At the end of a welding torch, one small piece holds the contact tip, feeds it current and lets the shielding gas out round it.

Measure from the neck's end face, toward the arc:
- Neck: copper, internal thread M12 × 1, 16 mm deep.
- Nozzle insulator: internal thread M14 × 1, from 0 to 16 mm; it carries the gas nozzle, 19 mm inside.
- Contact tip: M8 thread 8 mm long, its shoulder at 52 mm.
- Wire liner: 4.8 mm across, runs through to the tip.

Gas, 15 l/min, arrives round the liner and must enter the nozzle evenly, ahead of the insulator. Current is 250 A at 60% duty, 194 A rms. The piece gets hot and is changed with an ordinary spanner. One per torch, 400 torches a year, spares not counted.

Three threads on one axis make this a lathe job, and brass cuts cleanly, conducts and doesn't seize in copper. The rear has 12 mm of M12 × 1 and a 10.6 mm relief, so the shoulder seats flat on the neck. Next come 16 mm of M14 × 1 for the insulator, then a 12 mm stem to the tip's seat at 52 mm.

The bore is 6.8 mm, which leaves 18 mm² for gas round the liner. Four 2.5 mm holes, 22 mm from the neck, give 19.6 mm², so they don't throttle it, and their even spacing spreads the gas.

These holes also leave the smallest section for current, about 51 mm², or 3.8 A/mm² at 194 A. Two flats, 10 mm apart and 10 mm long, take the spanner between the gas holes and the tip's thread.

CAD program (build123d, mm):

```python
"""Tip holder."""

from collections import namedtuple
from build123d import *

UP = (Align.CENTER, Align.CENTER, Align.MIN)
CUT = Mode.SUBTRACT
WAYS = {"+X": (1, 0, 0), "-X": (-1, 0, 0), "+Y": (0, 1, 0), "-Y": (0, -1, 0), "+Z": (0, 0, 1), "-Z": (0, 0, -1)}
Flat = namedtuple("Flat", "plane length width above")  # a face that is milled across
Thread = namedtuple("Thread", "male d pitch start end")  # on the axis of a turned piece


def facing(way, x=0, y=0, z=0):
    """The plane through a point that looks one way; upright planes have their own Y upward."""
    right = {"+X": "+Y", "-X": "-Y", "+Y": "-X"}.get(way, "+X")
    return Plane((x, y, z), x_dir=WAYS[right], z_dir=WAYS[way])


PITCH = {3: 0.5, 4: 0.7, 5: 0.8, 6: 1, 8: 1.25, 10: 1.5, 12: 1.75, 16: 2}
LEAD_IN = 0.5
NECK_THREAD = Thread(False, 12, 1, 0, -16)
GAS_HOLES = 4
GAS_HOLE_D = 2.5
GAS_HOLE_Z = 22
HOLDER_FLATS = [Flat(facing(way, x, 0, 33), 12, 10, 1) for way, x in (("+X", 5), ("-X", -5))]  # for a 10 mm spanner
Turned = namedtuple("Turned", "outside bore threads edge", defaults=((), (), LEAD_IN))


def steps(*rows):
    """Cylinders end to end: z, diameter, z, diameter, ... z."""
    return tuple((rows[k], z) for k in range(1, len(rows), 2) for z in (rows[k - 1], rows[k + 1]))


TIP_HOLDER = Turned(steps(-14, NECK_THREAD.d, -2, 10.6, 0, 14, 16, 12, 52), steps(-14, 6.8, 41, 8, 52), (Thread(True, NECK_THREAD.d, NECK_THREAD.pitch, -14, -2), Thread(True, 14, 1, 16, 0), Thread(False, 8, PITCH[8], 52, 41)))


def rod(d, z0, z1, mode=Mode.ADD, plane=Plane.XY, spots=((0, 0),)):
    with Locations(*[plane.location * Pos(x, y, z0) for x, y in spots]):
        Cylinder(d / 2, z1 - z0, align=UP, mode=mode)


def mill(*flats):
    for f in flats:
        with Locations(f.plane):
            Box(f.length, f.width, f.above + 1, align=UP, mode=CUT)


def spun(points, plane=None, rounds=()):
    """A body of revolution from (radius, z); rounds: (index of a corner, its radius)."""
    with BuildPart() as part:
        with BuildSketch(Plane.XZ) as half:
            Polygon(*points, align=None)
            for k, radius in rounds:
                fillet(half.vertices().sort_by_distance((*points[k], 0))[0], radius)
        revolve(axis=Axis.Z)
    return part.part if plane is None else plane.location * part.part


def half_section(t):
    """The closed outline (radius, z) of a turned piece, with its square outer corners broken."""
    inside = t.bore or ((0, t.outside[0][1]), (0, t.outside[-1][1]))
    ring, out = [Vector(d / 2, z) for d, z in (*t.outside, *inside[::-1])], []
    thread_ends = [Vector((th.d - th.pitch) / 2, th.end) for th in t.threads if not th.male]
    for a, b, c in zip(ring[-1:] + ring, ring, ring[1:] + ring[:1]):
        u, v = (b - a).normalized(), (c - b).normalized()
        broken = u.cross(v).Z > 0.95 and b.X > 3.5 and min((b - a).length, (c - b).length) > 1.9 * t.edge and all((b - end).length > 0.1 for end in thread_ends)
        out += [b - u * t.edge, b + v * t.edge] if broken else [b]
    return [(round(p.X, 3), round(p.Y, 3)) for p in out]


def turned(t):
    return spun(half_section(t))


with BuildPart() as holder:
    add(turned(TIP_HOLDER))
    for k in range(GAS_HOLES):
        rod(GAS_HOLE_D, 0, 8, CUT, Plane(Rot(0, 0, 360 * k / GAS_HOLES) * facing("+X", z=GAS_HOLE_Z).location))
    mill(*HOLDER_FLATS)

result = holder.part
```
